We need 350 a year of a cover that closes the front of an indoor robot's electronics bay, with a flame rating of V-0. Measure from the top of the light ring below it, at the nose: the ring's front is crowned to R 1,500, with R 40 corners about 490 mm apart and flanks that widen rearward by 1.5° each. A hood begins 384 mm higher, its edge 28 mm further in at the flanks; on the left the cover meets a tower flank 180 mm behind the nose, and on the right another cover 69 mm behind it. The frame offers fixing points about 35 mm inside the skin, 100 mm either side of the middle, near the top and the foot, and shoppers may push anywhere with 70 N.

The cover has to follow a curved ring at its foot and a smaller hood at its top, so it is a three-dimensional skin about half a metre wide. At 350 a year an injection mould that size is hard to pay for. I thermoform it from V-0 ABS to a 3 mm wall. The draw is 180 mm deep and roughly doubles the sheet's area, so the sheet starts at about 6 mm.

One piece wraps the nose and both corners, so no seam shows in front and the corners stiffen the front against a push. The flanks already widen rearward by 1.5°, which lets the part draw off its tool. The wall leans inward gently at the foot and more toward the top, to make up the 28 mm.

The two flanks end at different places, so the router trims the edges. They stay 1.2 mm from the covers and tower beside it, 0.4 mm above the ring and 2 mm below the hood. The inside is left plain, since forming can't make bosses; fixings are bonded there.

The left flank is too weak as drawn: about 120 mm of it runs free behind the corner, and all the fixings are on the front. Taken as a flat cantilever 382 mm high and 3 mm thick, with E = 2,200 MPa, its rear edge would by itself bend in by 70 × 120³ / (3 × 2,200 × 860) = 21 mm under 70 N, and the corner's own give would add to that. So I ask the tower's designer for an upright lip behind that edge, 3 mm thick, from just above the ring to the cover's top. It reaches 15 mm forward from the tower's flank and follows the wall's lean 1 mm inside the skin, so a pushed edge meets it after 1 mm. It has to be bonded on after the light ring, which is laid from above. I keep the inside of the flank plain there, and since the flanks widen rearward, the cover still slides on over the lip from the front. The tower doesn't have this lip yet and must get it before the cover is made; until then the left flank doesn't withstand the 70 N push.

The part in CadQuery (millimetres):

```python
"""Front cover. The nose points to -x and the tower stands on the -y side; the top of the light ring at the nose is at x = -300, y = 0, z = 267."""

import math
import cadquery as cq

WALL = 3  # thermoformed covers
SEAM = 1.2  # gap between two covers
NOSE = 300  # from the origin to the front end, at the light band
CROWN = 1500  # radius of the end in plan
CORNER = 40
TAPER = 1.5  # the flanks close in from the rear seam, degrees
RUN_OUT = 520  # the end is drawn on to here, then trimmed
HALF = 255  # half the width at the rear seam
SEAM_X, FRONT_SEAM_X, HOOD_Z = 171, -232, 650
BAND_Z = (255, 267)
COVER_LINE = [(0, 250), (10, 450), (30, 665)]
TOWER_X = 25
TOWER_HALF = 145


def span(x, y, z):
    """A block between limits."""
    return cq.Workplane("XY", origin=(x[0], y[0], z[0])).box(
        x[1] - x[0], y[1] - y[0], z[1] - z[0], centered=False
    )


def flank_y(x, half):
    return half + (x - SEAM_X) * math.tan(math.radians(TAPER))


def end_plan(nose, half, corner):
    """Plan of the front of the body: a crowned end, two round corners and tapering flanks."""
    x = -nose
    for _ in range(4):
        y = flank_y(x, half)
        x = -(nose - CROWN + math.sqrt(CROWN**2 - y**2))
    wide = flank_y(RUN_OUT, half)
    return (
        cq.Sketch()
        .arc((x, -y), (-nose, 0), (x, y))
        .segment((RUN_OUT, wide))
        .segment((RUN_OUT, -wide))
        .close()
        .assemble()
        .vertices("<X")
        .fillet(corner)
        .reset()
    )


def stations(line, wall, count):
    """Points along a smooth line, moved inward by wall."""
    curve = cq.Edge.makeSpline([cq.Vector(*p) for p in line])
    spots = [(curve.positionAt(k / (count - 1)), curve.tangentAt(k / (count - 1))) for k in range(count)]
    return [(p.x + wall * t.y, p.y - wall * t.x) for p, t in spots]


def cover_body(wall=0):
    plans = [
        end_plan(NOSE - inset, HALF - inset, CORNER - (inset + wall) / 2).moved(cq.Location(cq.Vector(0, 0, z)))
        for inset, z in stations(COVER_LINE, wall, 4)
    ]
    return cq.Workplane("XY").placeSketch(*plans).loft()


AHEAD = (-400, TOWER_X - TOWER_HALF - SEAM)  # the left flank ends here; the tower still needs a lip behind it
COVER_Z = (BAND_Z[1] + 0.4, HOOD_Z - 1)

# The front covers end just behind their right corner.
right_seam = span((FRONT_SEAM_X, -90), (150, 300), (COVER_Z[0] - 20, COVER_Z[1] + 20))

result = (
    cover_body()
    .intersect(span(AHEAD, (-900, 900), COVER_Z))
    .cut(cover_body(WALL))
    .cut(right_seam)
)
```
